Motor shaft and tool holder in one, for a 24,000 rpm router spindle; 3,000 a year. Ahead of its front bearing shoulder, two 25 mm bore bearings with a spacer fill 0 to 34 mm and an M25 x 1.5 lock nut 34 to 51. An ER20 nut, M25 x 1.5, starts at 68.5, and the ER20 mouth is at 76.5, with 36 mm of depth for 13 mm shanks. Behind the shoulder come a 23 bore balance ring at 18 to 33, a 22 bore rotor core and second ring to 148, all shrunk on, a 15 bore bearing at 160 to 169, an M15 x 1 nut to 177, and a pressed 10 bore fan bush at 184 to 196.5, held by an M4 end screw. The cutter pushes 300 N sideways at 87.7 ahead. The collet nut takes 80 N m against a 20 mm spanner.

Side load overhangs the front pair: 300 N x 70.7 / 181.5 = 117 N at the rear, which adds to the 300 N and makes 417 N at the front pair. Bending peaks at about 16 MPa, in the 21.5 mm relief at the front of the rotor seat, so the neighbours' bores set the diameters.

I turn it from 42CrMo4, nitride it 0.4 mm deep for a hard cone, then grind cone and journals. Reliefs let the wheel run out. The diameters step up from 10 mm at the tail to 30 mm at the collar, so everything behind the collar goes on from the tail. Shrink seats are 0.04 mm over their bores.

The 20 mm flats lie on a plain 23 mm land, just under the thread root, so the lock nut passes over them. The nut's 80 N m makes about 70 MPa of shear at the front end of the flats, where the cone leaves 2 mm of wall. The tail has a centre hole with an M4 thread.

The model, in FreeCAD:

```python
"""Shaft. z runs toward the nose; the front bearing shoulder, the brief's datum, is at z = 175."""

import math
import FreeCAD as App
import Part
from FreeCAD import Vector

TAPS = {3: (2.5, 7, 8.5), 4: (3.3, 13, 16), 5: (4.2, 15, 18), 6: (5, 11, 13.5)}  # drill, thread depth, hole depth
CORE_AT = 42
STACK = 100
ROTOR_BORE = 22
RING_LONG = 15
FRONT_RING_BORE = ROTOR_BORE + 1
FRONT_BRG, REAR_BRG = (25, 47, 12), (15, 32, 9)  # 7005C and 6002: bore, outside, width
FRONT_BRG_AT = 175
SPACER = 10
REAR_BRG_AT = 6
CLAMP_AT = FRONT_BRG_AT + 2 * FRONT_BRG[2] + SPACER
MOUTH_AT = 251.5
ER = 20
ER_ANGLE = 8
ER_THREAD = 25
ER_TAPER = math.tan(math.radians(ER_ANGLE))
SHANK_ROOM = (13.2, 36)  # for shanks to 13
TAIL_AT, FAN_AT, TAIL_D, NECK_D, CENTRE = -21, -9, 10, 12, 6.7
REAR_THREAD_AT, SHOULDER_D, COLLAR_D, COLLAR_NECK = -3, 19, 30, (28, 8)
CORE_END = CORE_AT + STACK
COLLAR_AT = CORE_END + RING_LONG
FLATS_AT, FLATS_LONG, FLATS = 227, 10, 20
LAND = (23, FLATS_AT - 0.5, FLATS_AT + FLATS_LONG + 1)  # the flats lie on a plain land, under the root of the threads
JOURNALS = [(TAIL_D + 0.02, TAIL_AT, FAN_AT),  # press fit
            (REAR_BRG[0] + 0.005, REAR_BRG_AT, REAR_BRG_AT + REAR_BRG[2]),  # k5
            (ROTOR_BORE + 0.04, CORE_AT - RING_LONG, CORE_END),  # shrink fit
            (FRONT_RING_BORE + 0.04, CORE_END, COLLAR_AT),  # shrink fit
            (FRONT_BRG[0] + 0.005, FRONT_BRG_AT, CLAMP_AT)]  # k5
RELIEFS = [*[(round(d) - 0.5, end - 1.5, end) for d, _, end in JOURNALS[:-1]], (13.4, REAR_BRG_AT - 2.5, REAR_BRG_AT),
           (24.5, FRONT_BRG_AT, FRONT_BRG_AT + 2), (22.8, CLAMP_AT, CLAMP_AT + 3), LAND]


def turned(profile):
    """Revolves a list of (diameter, z) about Z."""
    points = [Vector(d / 2, 0, z) for d, z in profile]
    face = Part.Face(Part.makePolygon(points + points[:1]))
    return face.revolve(Vector(0, 0, 0), Vector(0, 0, 1), 360)


def blind_hole(d, deep, mouth=None, mouth_deep=0):
    """A drilled hole down from z = 0, with the drill's point and a wider mouth."""
    return [(0, 0), (mouth or d, 0), *([(mouth, -mouth_deep), (d, -mouth_deep)] if mouth else []), (d, -deep), (0, -deep - 0.18 * d)]


def tapped(size, place):
    drill, threaded, deep = TAPS[size]
    hole = turned(blind_hole(drill, deep, size, threaded))
    return hole.transformed(place.toMatrix())


def shaft_tail(stock=0, under=0):
    """stock: a side, for grinding. under: the threads' allowance."""
    fan, rear, rotor, balance = (d + 2 * stock for d, _, _ in JOURNALS[:-1])
    shoulder, seat, crest, (neck, neck_long) = JOURNALS[1][2], JOURNALS[2][1], REAR_BRG[0] - under, COLLAR_NECK
    return [(fan - 1, TAIL_AT), (fan, TAIL_AT + 0.5), (fan, FAN_AT), (NECK_D, FAN_AT), (NECK_D, REAR_THREAD_AT),
            (crest - 1.6, REAR_THREAD_AT), (crest, REAR_THREAD_AT + 0.8), (crest, REAR_BRG_AT - 2), (rear, REAR_BRG_AT - 0.5), (rear, shoulder),
            (SHOULDER_D, shoulder), (SHOULDER_D, seat - 1), (ROTOR_BORE - 1, seat - 1), (rotor, seat), (rotor, CORE_END), (balance, CORE_END + 0.5), (balance, COLLAR_AT),
            (neck, COLLAR_AT), (neck, COLLAR_AT + neck_long), (COLLAR_D, COLLAR_AT + neck_long + 1), (COLLAR_D, FRONT_BRG_AT)]


def shaft_nose(stock=0, under=0):
    front, crest = JOURNALS[-1][0] + 2 * stock, ER_THREAD - under
    return [(crest - 2, MOUTH_AT), (crest, MOUTH_AT - 1), (crest, CLAMP_AT + 2.5), (front, CLAMP_AT + 0.5), (front, FRONT_BRG_AT + stock)]


def shaft_cone(stock=0):
    return [(ER - 2 * stock, MOUTH_AT), (SHANK_ROOM[0], MOUTH_AT - (ER - 2 * stock - SHANK_ROOM[0]) / 2 / ER_TAPER)]


shaft = turned([(0, TAIL_AT), *shaft_tail(), *shaft_nose()[::-1], (0, MOUTH_AT)])
for d, start, end in RELIEFS:
    shaft = shaft.cut(turned([(d, start), (COLLAR_D, start), (COLLAR_D, end), (d, end)]))
shaft = shaft.cut(turned([(0, MOUTH_AT), *shaft_cone(), *[(d, MOUTH_AT + z) for d, z in blind_hole(*SHANK_ROOM)[2:]]]))  # ER20 chuck cone
for y in (FLATS, -FLATS):
    shaft = shaft.cut(Part.makeBox(COLLAR_D, FLATS, FLATS_LONG, Vector(-COLLAR_D / 2, y - FLATS / 2, FLATS_AT)))
shaft = shaft.cut(turned([(0, TAIL_AT), (CENTRE, TAIL_AT), (0, TAIL_AT + CENTRE / 2 / math.tan(math.radians(30)))]))  # centre hole DIN 332-D M4
shaft = shaft.cut(tapped(4, App.Placement(Vector(0, 0, TAIL_AT), App.Rotation(Vector(1, 0, 0), 180))))

result = shaft.removeSplitter()
Part.show(result)
```
